Four places in a robot wrist need the same distance kept on an 8 mm shaft: 11.5 mm between two faces. In two of them the piece stands between a motor shaft's shoulder and a pulley hub, in one between a wave generator and a ball bearing, and in one between two ball bearings.

The bearings are 688s, whose inner ring is 10.6 mm across at its face; the seal and outer ring beyond it must stay free. The narrowest contact is the pulley's nose, 9.8 mm across and cut through by a 2 mm keyway. An M3 screw in the shaft's end clamps each stack with up to 2 kN. The shafts turn at up to 5,000 rpm. We need 2,000 a year, all alike.

One plain ring serves all four places. It only carries compression, so free-cutting steel is enough: turned, drilled, parted from bar and faced to 11.5 mm. Oil protects it.

The outside is 10.5 mm, just inside the bearing's inner ring. Play on the shaft can shift the spacer by 0.1 mm, but its chamfered end is only 10.1 mm across, so it still bears inside that ring and cannot rub on the seal. The bore is 8.2 mm. That slides over the shaft with 0.1 mm a side and leaves the centring to the bearings and hubs.

Both ends have 0.2 mm chamfers, so no burr holds the faces apart. Against the pulley's nose the contact runs from 8.6 to 9.8 mm across, about 16 mm² without the keyway's gap. At 2 kN that is some 125 MPa, low for this steel.

CAD program (CadQuery, mm):

```python
"""Shaft spacer."""

import cadquery as cq

SHAFT_COLLAR = 10.5
SPACER_L = 11.5

result = (
    cq.Workplane("XY")
    .circle(SHAFT_COLLAR / 2)
    .circle(8.2 / 2)
    .extrude(SPACER_L)
    .faces("<Z or >Z")
    .edges()
    .chamfer(0.2)
)
```
